When a wafer cassette is pushed forward on a flat stage, a low fixed stop must meet a straight face under it, 58 mm behind the frames' centre. That face belongs to a part hung under a 4.5 mm thick aluminium deck, whose underside is 14.5 mm above the stage and whose front edge is also at 58 mm; the deck's feet are 350.4 mm apart, and it has M3 threads 55 and 165 mm either side of the middle, 4 mm behind that edge. Contact is by hand push only, in a clean room with water washing, and 300 are needed a year.

The stop is low and its sideways position is not given, so the face should reach nearly to the stage and run the full width. A plain bar does both: 350 mm long, which leaves 0.2 mm at each foot, and 13.5 mm tall, which ends 1 mm above the stage and cannot carry the cassette by mistake.

It is milled from 6063-T6 and anodised, like metal to the deck it hangs from, so heat does not strain the screws.

Four M3 x 12 screws go up from below. Their counterbores are 5.6 mm deep, which hides the 3 mm heads and leaves 4.1 mm of thread in the 4.5 mm deck without a tip standing above it. The bar is 8 mm wide, so the 6 mm counterbores keep 1 mm of wall each side. That is thin but lightly loaded.

CAD program (OpenSCAD, mm):

```openscad
// Locating bar, the way up it hangs. The origin is the middle of its underside,
// 1 mm above the stage and 62 mm behind the frames' centre.

$fn = 96;

CLEARANCE = 3.4;    // M3
COUNTERBORE = 6;    // M3
BAR_L = 350;
BAR_W = 8;
BAR_H = 13.5;
BAR_PITCH = 110;
BAR_SCREW_SEAT = 5.6;
BAR_XS = [for (i = [0:3]) (i - 1.5) * BAR_PITCH];

eps = 0.01;

// Screw hole up through the bar, its head sunk into the underside.
module counterbore_hole() {
    translate([0, 0, -eps])
        cylinder(d = CLEARANCE, h = BAR_H + 2 * eps);
    translate([0, 0, -eps])
        cylinder(d = COUNTERBORE, h = BAR_SCREW_SEAT + eps);
}

module bar() {
    difference() {
        translate([-BAR_L / 2, -BAR_W / 2, 0])
            cube([BAR_L, BAR_W, BAR_H]);
        for (x = BAR_XS)
            translate([x, 0, 0])
                counterbore_hole();
    }
}

bar();
```
